- Crossbar under the roof skin of a small robot. It takes the load of a mail box above and passes it to two posts. Box, skin and bar lift off the posts as one.
- Datum: middle of the bar; y across the robot.
- Posts at y = ±96: hexagonal, 8 mm across flats, each with a pin 4.8 mm in diameter and 5.5 mm long that points up and is tapered at its tip. The posts are cut to suit the bar's depth.
- Box bolts: M5, from above, at y = ±80. Round each, a 9.6 mm spacer bears on the bar through the skin.
- The skin's inside is flat to |y| = 112 and lies directly on the bar.
- Worst load: about 760 N at each bolt, downward, in a bump.
- 40 a year.

Bolts and posts are only 16 mm apart, so the bar bends little for its load: 760 x 16 = 12,200 N mm between the bolts. A flat bar of 14 x 6 mm is enough. At a bolt hole, (14 − 5) x 6²/6 = 54 mm³ gives 225 MPa, under the 276 MPa at which 6061-T6 yields. The margin is small, for a load that is itself an estimate.

Six millimetres also keeps the 5.5 mm pins from touching the skin, and gives M5 more than seven turns. The bolts thread straight into the bar, so no nut has to be held inside the roof.

The bar is laser-cut from plate, 206 mm long with 4 mm corners, then drilled and tapped. The pin holes are 5 mm, 0.2 mm over the pins, with a chamfer below, so that the body finds its posts when it is lowered blind.

The model, in CadQuery:

```python
"""Roof bar. The origin lies in the middle of its underside, and z points up."""

import cadquery as cq

BOLT_Y = 80

LEAD_IN = 0.4  # chamfer at the mouth of a seat

POST_Y = 96
BAR_T = 6
BAR_W = 14
ROOF_PIN_HOLE = 5

bar = (
    cq.Workplane("XY")
    .box(BAR_W, 2 * POST_Y + BAR_W, BAR_T, centered=(True, True, False))
    .edges("|Z")
    .fillet(4)
    .faces(">Z")
    .workplane(origin=(0, 0, 0))
    .pushPoints([(0, -BOLT_Y), (0, BOLT_Y)])
    .hole(5)
    .faces("<Z")
    .workplane(origin=(0, 0, 0))
    .pushPoints([(0, -POST_Y), (0, POST_Y)])
    .cskHole(ROOF_PIN_HOLE, ROOF_PIN_HOLE + 2 * LEAD_IN, 90)
)

result = bar
```
